The deck of a small tracked carrier is framed by four members, and this is the long one on the right. The frame measures 1,800 mm outside; the members across its ends are 40 mm square and cut at 45 degrees. Measured from the near end, cross beams meet its inner face at 410 and 950 mm, and the far end member's centre is at 1,780 mm. Between the last two supports it carries half the bed load, 2,450 N spread evenly. The frame never comes apart, and rain should be kept out of it. The outer face gets rain and knocks, while only water from the deck's side seam runs down the inner face. The yearly need is 150.

The longest span is 830 mm, so the bending moment is 2,450 x 0.83 / 8 = 254 N·m. A 40 x 40 x 2 tube has a section modulus of about 3,470 mm³, which gives 73 MPa. Plain S235 is enough, and the sag is about 1.3 mm.

The tube is sawn from stock with a 45 degree mitre at each end, 1,800 mm on the outer side and 1,720 on the inner. The mitres match the end members and leave no open tube end at the corners.

Welding seals the corners, so air heated by the weld and the coating oven needs a way out. A 5 mm vent is drilled through the inner wall at mid-length, where the deck shelters it and no cross beam lands on it, though a little water from the side seam runs down over it. Left open, it would miss the need to keep rain out: the hole sits halfway up the wall, so water would stand about 15 mm deep in the tube before it ran out again. Once the frame is coated and cool, the vent is therefore closed with a push-in rubber plug for a 5 mm hole in a 2 mm wall. The mitres join the four tubes inside, so this tube stays dry only if the frame's other openings are closed too. The designers of the other three members are asked for the same plug in each 5 mm vent, or a dab of sealant where a plate leaves no room for the plug's head, and the left member's designer also for sealant packed round the cables in both walls of its 25 mm hole.

The part in CadQuery (millimetres):

```python
"""Right rim. Its origin is the middle of the tube; x runs toward the far end, and the long outer side faces -y."""

import cadquery as cq

DECK_L = 1800
RIM, TUBE_WALL = 40, 2
VENT = 5  # lets hot air out of the welded tube; plugged once the frame is coated and cool


def tube(length, w, h, wall):
    """Hollow section across X with the corner radii of EN 10219."""
    outer = cq.Workplane("XY").box(length, w, h).edges("|X").fillet(2 * wall)
    inner = cq.Workplane("XY").box(length, w - 2 * wall, h - 2 * wall).edges("|X").fillet(wall)
    return outer.cut(inner)


length = DECK_L

mitres = (
    cq.Workplane("XY")
    .polyline([
        (-length / 2 - RIM, -1.5 * RIM),
        (length / 2 + RIM, -1.5 * RIM),
        (length / 2 - 2 * RIM, 1.5 * RIM),
        (2 * RIM - length / 2, 1.5 * RIM),
    ])
    .close()
    .extrude(RIM, both=True)
)
vent = cq.Workplane("XZ", origin=(0, RIM / 2, 0)).circle(VENT / 2).extrude(2 * TUBE_WALL)

rim = tube(length, RIM, RIM, TUBE_WALL).intersect(mitres).cut(vent)

result = rim
```
